Lower hull half of a camera quadcopter; 10,000 a year, outdoors, 0 to 40 °C. Datum: ground under the centre, x forward, z up, mm. Arms at 45°: r along, s across.
- Upper half: meets at z 141; arms 39 wide at r 104, 22 at r 164; pods 41 across at r 180. 2.2 mm screws at (91.3, 0), there meeting at z 146, (160, ±6.1), (196.8, 0).
- Motors: r 180, z 141.5, M3 pairs 19 apart at 45° and 16 at 135° to the arm; 8 N up.
- Speed controllers: z 141, screws (100.5, ±12); lamps shine down, r 98–156.
- Battery: passes x −91 to 34, |y| 35.3, top z 135.3; slides out at the tail.
- Belly cover: z 120.8; M3 at x 8.3 and 48.8, y ±47.3, which also carry a 0.185 kg gimbal when it is fitted; pins (−8, ±48); hooks y ±39.5.
- Bay roof: x −42 and 27, y ±42.5, z 128.5.
- Port board: (48, 14.5), (48, 34).
- Skids: screws x ±13.8, ±38.5, z 135; tenons 8 x 4.4, x ±28, z 127.2, 200 N down; a knock of 50 N outward on the rail, z 4.
- Push key: y 60.4.

Nearly every other piece hangs on this one, so it should be a single tough moulding with its bosses built in. I use PC-ABS with 1.5 mm walls. With the lamp window open, an arm is weakest at r = 152 mm, where 8 N x 28 mm on a section modulus of about 32 mm³ gives 7 MPa.

The mould opens vertically, with the screw wells sunk from below. The skid sockets and mortises lie level, so two side slides form them, and each has a block of plastic behind it for the 200 N.

A lip 0.9 mm thick at its root and 1.2 mm high locates the upper half with 0.15 mm of play. Its outer face leans in 3° all round, as the upper half's wall does, which keeps the play even to the top. If it leaned out 0.7° like the lip's inner face, only 0.07 mm would be left there, and the face would be slightly undercut in the mould. Round the pods it stands back 0.4 mm, because two mouldings never agree exactly over 360 mm. The screw holes are 2.8 mm for the same reason.

Under each motor screw 2.3 mm of plastic is clamped. The M3 points for the belly take heat-set inserts, since they will be opened again. Eleven slots in the nose admit cooling air.

CAD program (build123d, mm):

```python
"""Lower shell."""

import math
from functools import cache
from build123d import *

ARM = 180
ARM_ANGLES = (45, 135, 225, 315)
WALL, DRAFT = 1.5, 1.0
BLEND = WALL / 2
SHUT_OFF = 4
SEAM, FLOOR = 141, 120.8
ARM_RISE = 0.155
NOSE = 72.4
FRONT_CORNER, SIDE_CORNER = (70.6, -19.6), (60, 21)
STEP, STEP_RIM, STEP_FLOOR = 104, 21, 16.8
ARM_RIM, ARM_FLOOR = 19.5, 15.3
NECK, NECK_RIM, ARM_END = 164, 11.1, 170
POD_R, POD_FLOOR_R, POD_Z = 20.5, 15.5, 135
TAIL = -87.1
PLINTH_X, PLINTH_Y, PLINTH_CORNER = 63.5, 55.2, 9.8
LIP_PLAY, LIP_T, LIP_H = 0.15, 0.9, 1.2
POD_PLAY = 0.4  # the lip stands back round the pods, whose distance scatters by 0.5 between the two mouldings
BAND_LEAN = 3  # the upper half's wall leans in above the seam, and the lip's outer face with it
LENS = [(98, 0), (107, -10), (152, -5.8), (156.5, 0), (152, 5.8), (107, 10)]
VENTS, VENT_PITCH, VENT_W, VENT_Z, VENT_TALLEST, VENT_STEP = 11, 3.55, 1.2, 124.4, 10.4, 1.3
VENT_RISE = 15
KEY_Y, KEY_D, KEY_STEM, KEY_ROOT_Y = 60.4, 5.4, 2.2, 68.6
KEY_GAP = 0.3
SHELL_SCREWS = [(91.3, 0, 146), (160, 6.1, SEAM), (160, -6.1, SEAM), (196.8, 0, SEAM)]
WELL_D, WELL_FLOOR, WELL_BOSS, PILLAR_D = 4.8, 1.7, 7.4, 4.8
SMALL_PILOT = 1.7
SMALL_BOSS = 4.4
SHELL_CLEAR = 2.8  # ISO 273 coarse, for the same scatter
INSERT_D = 4
INSERT_BOSS = 8
RIB = 0.9
LOWER_RIBS = (84,)
LOWER_RIB_TOP = 131
MOTOR_HOLES = [(9.5, 45), (8, 135), (9.5, 225), (8, 315)]
MOTOR_Z, MOTOR_SEAT_T, MOTOR_WELL, MOTOR_BOSS, M3_CLEAR = 141.5, 2.3, 6, 8.6, 3.4
BAY_DRAFT = 1.5
SIDE_DRAFT = 3
LEDGE_HOLES = [(x, y) for x in (48.8, 8.3) for y in (47.3, -47.3)]
BELLY_HOOK_Y = 39.5
BELLY_HOOK_T = 1.2
BELLY_HOOK_X = (-85.3, -75)
BELLY_SLIDE = 2.5
BELLY_PINS, BELLY_PIN_D = [(-8, 48), (-8, -48)], 2.5
BELLY_BOSS_TOP, PORT_BOSS_TOP = 128, 127
BAY_PLAY = 0.3
PACK_FRONT = 34.3
PACK_Y = 35.3
PACK_TOP = 135.3
ROOF_Z = PACK_TOP + 0.4
ROOF_EARS = [(x, y) for x in (-42, 27) for y in (42.5, -42.5)]
EAR_Z = 128.5
CABLE_WINDOW, CABLE_WINDOW_AT = (12, 16), (53, -19)
ESC_Z = SEAM
ESC_SCREWS, ESC_REST_R, ESC_REST_S = [(100.5, 12), (100.5, -12)], 148, 8.8
PORT_SCREWS = [(48, 14.5), (48, 34)]
SPIGOT_D, SPIGOT_PLAY, SPIGOT_DEPTH, FOOT_PILOT = 6.2, 0.3, 7, 5.6
TENON, TENON_AT, TENON_DEPTH, TENON_PLAY = (8, 4.4), (28, 127.2), 8, 0.1  # at the low corner of the skid's foot, it takes an outward knock
FOOT_SCREWS = [(13.8, 135), (38.5, 135)]


def tan(degrees):
    return math.tan(math.radians(degrees))


def polar(r, degrees):
    return r * math.cos(math.radians(degrees)), r * math.sin(math.radians(degrees))


def on_arm(r, s, z, angle=ARM_ANGLES[0]):
    return Vector(r, s, z).rotate(Axis.Z, angle)


def floor_z(r):
    return FLOOR + ARM_RISE * (r - SIDE_CORNER[0])


def facet(a, b, c, inside=(0, 0, SEAM)):
    """The plane through three corners, facing away from inside."""
    a, b, c = Vector(a), Vector(b), Vector(c)
    normal = (b - a).cross(c - a).normalized()
    return Plane(a, z_dir=normal if normal.dot(a - Vector(inside)) > 0 else -normal)


def leaning(point, heading, draft):
    """An upright face that looks toward heading; a positive draft opens it upward."""
    return Plane(point, z_dir=(*polar(1, heading), -tan(draft)))


def level(z, way):
    return Plane((0, 0, z), z_dir=(0, 0, way))


def flipped(plane, sx=1, sy=1):
    o, n = plane.origin, plane.z_dir
    return Plane((sx * o.X, sy * o.Y, o.Z), z_dir=(sx * n.X, sy * n.Y, n.Z))


def both_sides(*planes):
    return [flipped(p, sy=sy) for p in planes for sy in (1, -1)]


def faceted(facets, wall=0, ends=(), blend=0):
    """A block trimmed by its facets, each moved in by wall, and by its open ends. blend rounds the edges between the facets."""
    with BuildPart() as block:
        with Locations((0, 0, SEAM)):
            Box(3 * ARM, 3 * ARM, 2 * SEAM)
        for plane in [*(end.offset(blend) for end in ends), *(f.offset(-wall - blend) for f in facets)]:
            split(bisect_by=plane, keep=Keep.BOTTOM)
        if blend:
            offset(amount=blend, kind=Kind.ARC)
            for plane in ends:
                split(bisect_by=plane, keep=Keep.BOTTOM)
    return block.part


def post(d, root, tip, at=(0, 0), draft=DRAFT / 2):
    """An upright boss or core pin: d across at its tip, thicker toward its root."""
    high = abs(tip - root)
    return Solid.make_cone(d / 2 + high * tan(draft), d / 2, high, Plane((*at, root), z_dir=(0, 0, tip - root)))


def rib(length, t, root, tip, at=(0, 0), angle=0, draft=DRAFT / 2):
    """An upright rib or pad: length by t at its tip, thicker toward its root."""
    grow = 2 * abs(tip - root) * tan(draft)
    def corners(z, more):
        x, y = (length + more) / 2, (t + more) / 2
        return [Vector(*corner, 0).rotate(Axis.Z, angle) + Vector(*at, z) for corner in box_outline(-x, x, -y, y)]

    return ruled(corners(root, grow), corners(tip, 0))


def prism(outline, z0, z1, grow=0):
    with BuildPart() as part:
        with BuildSketch(Plane.XY.offset(z0)):
            Polygon(*outline, align=None)
            if grow:
                offset(amount=grow, kind=Kind.INTERSECTION)
        extrude(amount=z1 - z0, dir=(0, 0, 1))
    return part.part


def moved_in(outline, by):
    """An anticlockwise outline with every side moved inward."""
    corners = []
    for a, b, c in zip(outline[-1:] + outline[:-1], outline, outline[1:] + outline[:1]):
        m, n = (Vector(p[1] - q[1], q[0] - p[0]).normalized() for p, q in ((a, b), (b, c)))
        corners.append(tuple(Vector(*b) + (m + n) * (by / (1 + m.dot(n))))[:2])
    return corners


def turned(profile, blend=0, corners=()):
    """A solid of revolution about z from its (radius, z) outline. blend rounds the corners whose numbers are listed."""
    with BuildPart() as part:
        with BuildSketch(Plane.XZ) as sketch:
            Polygon(*profile, align=None)
            for k in corners if blend else ():
                fillet(sketch.vertices().sort_by_distance(profile[k])[0], blend)
        revolve(axis=Axis.Z)
    return part.part


def ruled(low, high):
    """The block between two outlines with parallel sides. Its faces are true planes, which cut faster than lofted ones."""
    sides = [[a, b, d, c] for a, b, c, d in zip(low, low[1:] + low[:1], high, high[1:] + high[:1])]
    return Solid(Shell([Face(Wire.make_polygon(s)) for s in (low, high, *sides)]))


def arms():
    return Locations(*[Rot(0, 0, a) for a in ARM_ANGLES])


def arm_floor():
    return facet(*(on_arm(r, s, floor_z(r)) for r, s in ((STEP, 0), (NECK, 0), (NECK, 1))))


def tail_face(draft=BAY_DRAFT):
    return leaning((TAIL - (SEAM - FLOOR) * tan(BAY_DRAFT), 0, SEAM), 180, draft)


def plinth_sides():
    corner = (PLINTH_X - PLINTH_CORNER, PLINTH_Y, FLOOR)
    return [leaning((PLINTH_X, 0, FLOOR), 0, BAY_DRAFT), *both_sides(leaning(corner, 45, BAY_DRAFT), leaning(corner, 90, SIDE_DRAFT))]


def hull_corners():
    """Where the lower facets of the first arm meet, toward the nose and toward the side."""
    return [(on_arm(r, s, floor_z(r)), Vector(*tip, SEAM), way) for (r, s), tip, way in ((FRONT_CORNER, (NOSE, 0), -1), (SIDE_CORNER, (0, NOSE), 1))]


def hub_facets():
    (front, nose, _), (side, flank, _) = hull_corners()
    return facet(front, nose, (front.X, -front.Y, front.Z)), facet(side, flank, (-side.X, side.Y, side.Z))


def shoulder_facets():
    return [facet(corner, tip, on_arm(STEP, way * STEP_RIM, SEAM)) for corner, tip, way in hull_corners()]


def four_arms(shoulder, root, arm, wall, end, tail, blend):
    """The blocks of all four arms; the tail cuts the rear shoulders short."""
    inboard, outboard = leaning(on_arm(STEP / 3, 0, 0), 225, 0), leaning(on_arm(ARM_END, 0, 0), 45, 0)
    for sx, sy in ((1, 1), (1, -1), (-1, 1), (-1, -1)):
        for facets, cut in ((shoulder, [tail]), (root, [tail]), (arm, [])):
            start = inboard if cut else leaning(on_arm(STEP - 8, 0, 0), 225, 0)
            yield faceted([flipped(f, sx, sy) for f in facets] + cut, wall, [end, flipped(start, sx, sy), flipped(outboard, sx, sy)], blend)


@cache
def lower_skin(wall=0, top=SEAM, blend=0):
    """The hull below the seam, or with wall the room inside it."""
    end, floor, flat = level(top, 1), arm_floor(), level(FLOOR, -1)
    floors = [flat, *both_sides(floor, flipped(floor, -1))]
    step = leaning(on_arm(STEP, 0, SEAM), 45, 2 * DRAFT)
    low = STEP - (SEAM - floor_z(STEP)) * tan(2 * DRAFT)
    slim = [facet(corner, on_arm(low, way * STEP_FLOOR, floor_z(low)), on_arm(STEP, way * STEP_RIM, SEAM)) for corner, _, way in hull_corners()]
    sides = [facet(on_arm(STEP, way * ARM_FLOOR, floor_z(STEP)), on_arm(STEP, way * ARM_RIM, SEAM), on_arm(NECK, way * NECK_RIM, SEAM)) for way in (1, -1)]
    nose, flank = hub_facets()
    flare = (POD_R - POD_FLOOR_R) / (SEAM - POD_Z)
    pod_r = lambda z: POD_FLOOR_R + flare * (z - POD_Z) - wall * math.hypot(1, flare)
    with BuildPart() as skin:
        add(faceted([flat, tail_face(), *plinth_sides()], wall, [end], blend))
        add(faceted([*floors, nose, flipped(nose, -1), *both_sides(flank)], wall, [end], blend))
        for block in four_arms([flat, floor, step, *shoulder_facets()], [flat, floor, step, *slim], [floor, *sides], wall, end, tail_face(), blend):
            add(block)
        with arms(), Locations((ARM, 0)):
            add(turned([(0, POD_Z + wall), (pod_r(POD_Z + wall), POD_Z + wall), (pod_r(top), top), (0, top)], blend, [1]))
    return skin.part


@cache
def inside_rim(inset, z0, z1, draft=0.7 * DRAFT):
    """The seam's outline, moved in by inset and stood upright; a positive draft opens it upward."""
    end_rim = NECK_RIM - (ARM_END - NECK) * (ARM_RIM - NECK_RIM) / (NECK - STEP)
    edge = [(STEP, STEP_RIM), (STEP, ARM_RIM), (ARM_END, end_rim)]
    edge = [(r, -s) for r, s in edge] + edge[::-1]
    half = [(NOSE, 0), *(tuple(on_arm(r, s, 0))[:2] for r, s in edge), (0, NOSE), *(tuple(on_arm(r, s, 0, 135))[:2] for r, s in edge[:-1])]
    outline, moved = half + [(x, -y) for x, y in half[:0:-1]], lambda z: inset + (SEAM - z) * tan(draft)
    with BuildPart() as part:
        add(ruled(*[[(x, y, z) for x, y in moved_in(outline, moved(z))] for z in (z0, z1)]))
        with arms():
            add(post(2 * (POD_R - moved(z0) - POD_PLAY + LIP_PLAY), z1, z0, (ARM, 0), draft))
    return part.part


def foot_y(x, z):
    """Where the hull's facet lies behind a skid's foot."""
    plane = shoulder_facets()[1]
    o, n = plane.origin, plane.z_dir
    return o.Y - (n.X * (x - o.X) + n.Z * (z - o.Z)) / n.Y


def peg(d, x, z, root, tip, draft=DRAFT / 2):
    """A level boss or core pin along y: d across at its tip."""
    long = abs(tip - root)
    return Solid.make_cone(d / 2 + long * tan(draft), d / 2, long, Plane((x, root, z), z_dir=(0, tip - root, 0)))


def foot_seats():
    """x, y and z of the four socket floors on the +y side."""
    return [(sx * x, foot_y(x, z) - SPIGOT_DEPTH, z) for x, z in FOOT_SCREWS for sx in (1, -1)]


def tenon(out, play=0, side=1):
    """A foot's tenon from its tip outward, or with play its mortise."""
    (x, z), tip = TENON_AT, foot_y(*TENON_AT) - TENON_DEPTH - 3 * play
    return Plane((side * x, 0, z), (1, 0, 0), (0, 1, 0)) * rib(*(v + 2 * play for v in TENON), tip + out, tip)


def foot_sockets(out=2 * SPIGOT_DEPTH):
    mortises = [tenon(out + TENON_DEPTH, TENON_PLAY, side) for side in (1, -1)]
    return mortises + [peg(SPIGOT_D + SPIGOT_PLAY, x, z, y + out, y).fuse(peg(SMALL_PILOT, x, z, y + 1, y - FOOT_PILOT)) for x, y, z in foot_seats()]


def lower_wells():
    """The screw wells of one arm, sunk from below."""
    wells = [post(WELL_D, floor_z(r) - 8, z - WELL_FLOOR, (r, s)) for r, s, z in SHELL_SCREWS]
    return wells + [post(MOTOR_WELL, POD_Z - 2, MOTOR_Z - MOTOR_SEAT_T, at) for at in motor_holes(ARM)]


def motor_holes(r=0):
    return [(r + polar(*hole)[0], polar(*hole)[1]) for hole in MOTOR_HOLES]


def nose_x(z, depth=0):
    """Where the nose's facet lies at height z, or a plane at that depth behind it."""
    plane = hub_facets()[0].offset(-depth)
    return plane.origin.X - (z - plane.origin.Z) * plane.z_dir.Z / plane.z_dir.X


def vent_heads():
    """y and height of the slots in the nose, tallest in the middle."""
    return [(k * VENT_PITCH, VENT_Z + VENT_TALLEST - abs(k) * VENT_STEP) for k in range(-(VENTS // 2), VENTS // 2 + 1)]


def vent_opening(y, head):
    """Its head rises inward, so that the steel in the shortest slot can lean."""
    ends = (PLINTH_X - 3, NOSE)
    outline = [(x, VENT_Z) for x in ends] + [(x, head + (nose_x(head) - x) * tan(VENT_RISE)) for x in ends[::-1]]
    return ruled(*[[(x, y + way * VENT_W / 2, z) for x, z in outline] for way in (-1, 1)])


def keyhole(gap=0):
    """The side key in plan: a disc on the sloping facet, and its stem."""
    squash = abs(hub_facets()[1].z_dir.Z)
    with BuildPart() as part:
        with BuildSketch(Plane.XY.offset(FLOOR - 1)):
            with Locations((0, KEY_Y)):
                Ellipse(KEY_D / 2 + gap, KEY_D / 2 * squash + gap)
                Rectangle(KEY_STEM + 2 * gap, KEY_ROOT_Y - KEY_Y + gap, align=(Align.CENTER, Align.MIN))
        extrude(amount=SEAM - FLOOR)
    return part.part


def key_way():
    """The room that the disc swings into, square to its facet."""
    hull, y = hub_facets()[1], KEY_Y - KEY_GAP / 2
    z = hull.origin.Z - (y - hull.origin.Y) * hull.z_dir.Y / hull.z_dir.Z
    return Solid.make_cylinder((KEY_D + KEY_GAP) / 2, 3 * WALL, Plane(Vector(0, y, z) + hull.z_dir, z_dir=-hull.z_dir))


def belly_slots():
    """Slots in the floor for the belly cover's pins and hooks, and grooves in the tail for the hooks' noses."""
    (tip, back), wide = BELLY_HOOK_X, BELLY_HOOK_T + 0.6
    slots = [rib(BELLY_PIN_D + BELLY_SLIDE + 0.4, BELLY_PIN_D + 0.3, FLOOR - 1, FLOOR + 2, (x + BELLY_SLIDE / 2, y)) for x, y in BELLY_PINS]
    for y in (BELLY_HOOK_Y, -BELLY_HOOK_Y):
        slots.append(rib(back - tip + 1, wide, FLOOR - 1, FLOOR + 2, ((tip + back) / 2 + BELLY_SLIDE - 0.2, y)))
        slots.append(rib(4, wide + 1, SEAM + 2 * LIP_H, FLOOR + WALL, (tip + 1.7, y), draft=DRAFT))
    return slots


def bay_opening():
    y = PACK_Y + 2 * BAY_PLAY
    return ruled(*[[(*at, z) for at in box_outline(TAIL - 5, PACK_FRONT + BAY_PLAY, -w, w)] for z, w in ((FLOOR - 1, y + 0.15), (ROOF_Z - 1, y))])


def tail_opening():
    """The bay's mouth, behind the battery's cap."""
    x, y, lean = TAIL + 2 * WALL, PACK_Y + 2 * BAY_PLAY, (ROOF_Z - FLOOR + 1) * tan(SHUT_OFF)
    return ruled(*[[(*at, z) for at in box_outline(TAIL - 5, x + more, -y - more, y + more)] for z, more in ((FLOOR - 1, lean), (ROOF_Z, 0))])


@cache
def make_lower_shell():
    inner = WALL + LIP_PLAY + LIP_T
    with BuildPart() as fittings:
        with arms():
            add([post(WELL_BOSS, min(floor_z(r), POD_Z) - 2, z, (r, s)) for r, s, z in SHELL_SCREWS])
            add([post(MOTOR_BOSS, POD_Z, MOTOR_Z, at) for at in motor_holes(ARM)])
            add([rib(2 * POD_R, RIB, POD_Z, SEAM - 2, (ARM, 0), angle) for angle in (45, 135)])
            add([post(SMALL_BOSS, FLOOR, ESC_Z, at) for at in ESC_SCREWS])
            add([rib(RIB + 0.3, 6, FLOOR + 10, ESC_Z, (ESC_REST_R, way * (ESC_REST_S + 3))) for way in (1, -1)])
            add([rib(RIB, 2 * STEP_RIM + 7, FLOOR, LOWER_RIB_TOP, (r, 0)) for r in LOWER_RIBS])
        bosses = [post(INSERT_BOSS, FLOOR, BELLY_BOSS_TOP, at) for at in LEDGE_HOLES]
        bosses += [post(SMALL_BOSS, FLOOR, EAR_Z, at) for at in ROOF_EARS]
        bosses += [post(SMALL_BOSS, FLOOR, PORT_BOSS_TOP, at) for at in PORT_SCREWS]
        add(bosses)
        with Locations(Rot(0, 0, 0), Rot(0, 0, 180)):
            for w, back in ((SPIGOT_D + 2.6, WALL), (SMALL_BOSS - 0.5, FOOT_PILOT + 1)):  # the sockets and the bosses behind them
                add([rib(w, 16, FLOOR, z + w / 2, (x, y - back + 8)) for x, y, z in foot_seats()])
            add([rib(TENON[0] + 2 * WALL, 16, FLOOR, TENON_AT[1] + TENON[1] / 2 + WALL, (side * TENON_AT[0], foot_y(*TENON_AT) - TENON_DEPTH - WALL + 8))
                 for side in (1, -1)])  # the blocks round the mortises
        add(lower_skin(WALL / 2, SEAM + 6), mode=Mode.INTERSECT)
    with BuildPart() as shell:
        add(lower_skin())
        add(inside_rim(WALL + LIP_PLAY, SEAM - 0.2, SEAM + LIP_H, -BAND_LEAN))
        with arms():  # the lip makes way for the upper shell's pillars
            add([post(PILLAR_D + 0.6, SEAM + 2 * LIP_H, SEAM, (r, s)) for r, s, z in SHELL_SCREWS[1:]], mode=Mode.SUBTRACT)
        # and for its rear corners
        add([rib(10, 10, SEAM + 2 * LIP_H, SEAM, (TAIL, way * (PLINTH_Y + 2))) for way in (1, -1)], mode=Mode.SUBTRACT)
        add(lower_skin(WALL, SEAM + 4, BLEND) & inside_rim(inner, FLOOR, SEAM + 3), mode=Mode.SUBTRACT)
        add(fittings.part & (inside_rim(inner - 0.3, FLOOR, SEAM + 7)))
        with arms():
            holes = [post(SHELL_CLEAR, z + 2, z - 3, (r, s), 0.1) for r, s, z in SHELL_SCREWS]
            holes += [post(M3_CLEAR, MOTOR_Z + 1, POD_Z, at, 0.1) for at in motor_holes(ARM)]
            holes += [post(SMALL_PILOT, ESC_Z + 1, floor_z(r) + 2.5, (r, s)) for r, s in ESC_SCREWS]
            add([*lower_wells(), *holes, prism(LENS, FLOOR, SEAM - 1)], mode=Mode.SUBTRACT)  # cut together, to keep the build short
        holes = [post(INSERT_D - 0.1, FLOOR - 1, BELLY_BOSS_TOP + 1, at, DRAFT / 3) for at in LEDGE_HOLES]
        holes += [post(SMALL_PILOT, FLOOR - 1, PORT_BOSS_TOP + 0.5, at) for at in PORT_SCREWS]
        holes += [post(SMALL_PILOT, EAR_Z + 1, FLOOR + WALL, at) for at in ROOF_EARS]
        holes += [vent_opening(*vent) for vent in vent_heads()]
        add([*holes, *belly_slots(), keyhole(KEY_GAP)], mode=Mode.SUBTRACT)
        add(tail_opening(), mode=Mode.SUBTRACT)
        add([bay_opening(), rib(*CABLE_WINDOW, FLOOR - 1, FLOOR + 2, CABLE_WINDOW_AT), key_way()], mode=Mode.SUBTRACT)
        with Locations(Rot(0, 0, 0), Rot(0, 0, 180)):
            add(foot_sockets(), mode=Mode.SUBTRACT)
    return shell.part


def box_outline(x0, x1, y0, y1):
    return [(x0, y0), (x1, y0), (x1, y1), (x0, y1)]


result = make_lower_shell()
```
